Two subdials on a barometer, for humidity and temperature, each need a hand that reads clearly against white; that makes 6,000 a year. Measured from the dial's front face, the arbor has a 1.5 mm shoulder at 1.2 mm, and above it a knurled tip 1.1 mm thick and 1.8 mm long. The bush round the arbor ends at 1.0 mm and is 4.8 mm across. The barometer's needle sweeps past at 3.6 mm. The scale's ticks begin 14.7 mm from the arbor. A weak spiral turns the hand, so weight matters, and it must not work loose in a boat.

A hand cut from strip would grip the arbor over a few tenths of a millimetre, or need a separate hub. At 6,000 a year a moulding gives blade and hub in one, and black polyamide needs no paint. It is also tough enough to be pressed over a knurl.

The 1 mm bore is 0.1 mm under the arbor's tip and grips over its whole 1.8 mm. The hub steps from 4.6 to 3.4 mm across, so it almost covers the bush. Its top lies 3.0 mm above the dial, 0.6 mm under the needle.

The blade is 0.6 mm wide and 0.7 mm thick, and ends 14.2 mm from the centre, 0.5 mm short of the ticks, so it hides none. The whole hand weighs about 33 mg. The underside is one flat plane, where the mould parts, and the hub's top edges are rounded by 0.3 mm.

CAD program (OpenSCAD, mm):

```openscad
// Small hand. Z = 0 is its underside, which rests on the arbor's shoulder, 1.2 mm above the dial's front face.

$fn = 96;

SMALL_L = 14.2;
SMALL_W = 0.6;
SMALL_T = 0.7;
SMALL_HUB_D = 4.6;
SMALL_HUB_H = 1.3;
SMALL_BOSS_D = 3.4;
SMALL_BOSS_H = 1.8;
SMALL_BORE = 1;
SMALL_FILLET = 0.3;

eps = 0.01;

// Disc with its top edge rounded to radius r
module rounded_disc(d, h, r) {
    steps = $fn / 4;
    rotate_extrude()
        polygon(concat(
            [[0, 0], [d / 2, 0]],
            [for (i = [0 : steps])
                let (a = 90 * i / steps)
                [d / 2 - r + r * cos(a), h - r + r * sin(a)]],
            [[0, h]]
        ));
}

module hub() {
    rounded_disc(SMALL_HUB_D, SMALL_HUB_H, SMALL_FILLET);
}

module boss() {
    rounded_disc(SMALL_BOSS_D, SMALL_BOSS_H, SMALL_FILLET);
}

module blade() {
    linear_extrude(SMALL_T)
        hull()
            for (y = [SMALL_W / 2, SMALL_L - SMALL_W / 2])
                translate([0, y])
                    circle(d = SMALL_W);
}

module hand() {
    difference() {
        union() {
            hub();
            boss();
            blade();
        }
        translate([0, 0, -eps])
            cylinder(d = SMALL_BORE, h = SMALL_BOSS_H + 2 * eps);
    }
}

hand();
```
